One side of a tilting robot hand hangs on this part. It turns with the hand inside a fixed fork, and air and motor leads must pass through it. Distances run outwards from the hand's middle.

- Hand: seat at 73 with an 85 mm pilot 3 deep, a 46 mm opening for the leads, and M10 threads at radius 34. Two places on that circle are taken: the bottom, where an air port opens, and the rear, where a lead slot runs.
- Fork: a taper roller bearing of 95 bore from 91 to 114, then a 1 mm shim that must be backed up. A 90 mm lip seal lies from 82 to 90.
- Outside the bearing a fixed ring feeds 6 bar air inwards at 126.5, between rotary seals on a 110 mm running surface, which ends at 137.
- Bearing load: about 14 kN when the forearm twists with its peak torque.
- Make 1,000 a year.

Everything here is round and runs in a seal or a bearing, so the part is turned and ground. 42CrMo4 bears the lip seal and the bearing's pressed-on ring.

The diameter grows outwards: 85 at the pilot, 90 under the lip, 95 under the bearing, 110 for the air seals. That order lets the stub enter the fork from outside with its bearing ring already on. A slender cone between 85 and 90 opens the lip gently. The shoulder at 115 backs up shim and bearing. In a plain corner the grinding wheel would leave a fillet: one of 0.3 mm would hold the shim, whose 95.2 mm bore closely fits the 95.04 mm seat, about 0.1 mm off the shoulder. So a groove 2 mm wide and 0.3 mm deep is cut in the seat, right at the shoulder. The shim lies wholly over it and may drop in by 0.38 mm. The groove therefore also runs 0.2 mm deep into the shoulder's face, so that the shim's edge clears the groove's own corner.

A 46 mm bore runs right through for the leads. Six M10 screws, not eight, fill the free places at radius 34. Their heads are sunk 24 mm, so that only 40 mm is clamped and the outer end stays clear.

At the bottom place a 7 mm hole runs lengthwise from the hand's air port. A 5 mm radial hole at 126.5 joins it to the running surface, midway between the air seals.

CAD program (FreeCAD, mm):

```python
"""Hollow stub. It stands on z, which runs outwards from the hand's middle; the hand's bottom is at -y, its rear at -x."""

import math
import FreeCAD as App
import Part
from FreeCAD import Vector

X, Y, Z = Vector(1, 0, 0), Vector(0, 1, 0), Vector(0, 0, 1)
CLEARANCE = {3: 3.4, 4: 4.5, 5: 5.5, 6: 6.6, 8: 9, 10: 11, 12: 13.5, 16: 17.5, 24: 26}  # ISO 273
COUNTERBORE = {4: 8, 5: 11, 6: 11, 8: 15, 10: 18, 12: 20, 16: 26, 24: 40}  # DIN 974
SHIM_T = 1
BEARING_32919 = {"bore": 95, "outside": 130, "width": 23, "tapered": True}
SEAL_90 = {"bore": 90, "outside": 110, "width": 8}
CHEEK_FLOOR = 114
TILT_PILOT = 73
TILT_BORE = 46
STUB_PILOT_D, STUB_CONE = 85, (77, 84)
FLANGE_HUB = 110
STUB_SCREW_R = 34
AIR_D = 7
GLAND_Y = 126.5
GLAND_TOP = 137


def polar(r, angle, level):
    return Vector(r * math.cos(math.radians(angle)), r * math.sin(math.radians(angle)), level)


def chamfered(corners):
    """A closed outline of (radius, level, chamfer), as points in the xz plane."""
    points = []
    for before, corner, after in zip([corners[-1], *corners], corners, [*corners[1:], corners[0]]):
        p = Vector(corner[0], 0, corner[1])
        if len(corner) > 2:
            a = (Vector(before[0], 0, before[1]) - p).normalize()
            b = (Vector(after[0], 0, after[1]) - p).normalize()
            points += [p + a * corner[2], p + b * corner[2]]
        else:
            points.append(p)
    return [*points, points[0]]


def turned(profile):
    """Revolves a profile of (radius, level) about z."""
    return Part.Face(Part.makePolygon(chamfered(profile))).revolve(Vector(0, 0, 0), Z, 360)


def drill(at, way, d, depth):
    """The room that a drill clears, with its tip; it starts 1 above the face."""
    r = d / 2
    hole = Part.makeCylinder(r, depth + 1, at - way, way)
    tip = Part.makeCone(r, 0, r / math.tan(math.radians(59)), at + way * depth, way)
    return hole.fuse(tip)


def interference(bearing, d):
    """Taper roller bearings are set after fitting; the others must keep their own play."""
    return 0.02 if not bearing["tapered"] else 0.03 if d < 70 else 0.04 if d < 200 else 0.05


def journal_r(bearing):
    return (bearing["bore"] + interference(bearing, bearing["bore"])) / 2


STUB_BOLT, STUB_GRIP = 10, 40
STUB_BOLT_ANGLES = (-135, -45, 0, 45, 90, 135)
STUB_SHOULDER = CHEEK_FLOOR + SHIM_T
# Relief for the grinding wheel: 2 wide and 0.3 deep in the seat, and 0.2 deep in the shoulder's face, where it runs out 0.8 above the seat
SHOULDER_RELIEF = [(journal_r(BEARING_32919), STUB_SHOULDER - 2), (journal_r(BEARING_32919) - 0.3, STUB_SHOULDER - 2),
                   (journal_r(BEARING_32919) - 0.3, STUB_SHOULDER + 0.2), (journal_r(BEARING_32919) + 0.8, STUB_SHOULDER)]
STUB = [(STUB_PILOT_D / 2, TILT_PILOT, 0.5), (STUB_PILOT_D / 2, STUB_CONE[0]), (SEAL_90["bore"] / 2, STUB_CONE[1]),
        (SEAL_90["bore"] / 2, CHEEK_FLOOR - BEARING_32919["width"]),
        (journal_r(BEARING_32919), CHEEK_FLOOR - BEARING_32919["width"], 1), *SHOULDER_RELIEF]
HOLLOW_STUB_PROFILE = [*STUB, (FLANGE_HUB / 2, STUB_SHOULDER), (FLANGE_HUB / 2, GLAND_TOP, 1.5),
                       (TILT_BORE / 2, GLAND_TOP, 1), (TILT_BORE / 2, TILT_PILOT, 1)]

piece = turned(HOLLOW_STUB_PROFILE)

# Clearance holes, counterbored where the heads are sunk
head_seat = TILT_PILOT + STUB_GRIP
counterbores = [Part.makeCylinder(COUNTERBORE[STUB_BOLT] / 2, GLAND_TOP - head_seat + 1, polar(STUB_SCREW_R, a, head_seat))
                for a in STUB_BOLT_ANGLES]
holes = [Part.makeCylinder(CLEARANCE[STUB_BOLT] / 2, GLAND_TOP - TILT_PILOT + 2, polar(STUB_SCREW_R, a, TILT_PILOT - 1))
         for a in STUB_BOLT_ANGLES]
piece = piece.cut(counterbores).cut(holes)

# The air's way: up from the pilot's face, and in from the hub's side
piece = piece.cut(drill(Vector(0, -STUB_SCREW_R, TILT_PILOT), Z, AIR_D, GLAND_Y - TILT_PILOT + 3))
piece = piece.cut(drill(Vector(0, -FLANGE_HUB / 2, GLAND_Y), Y, 5, FLANGE_HUB / 2 - STUB_SCREW_R))

result = piece
Part.show(result)
```
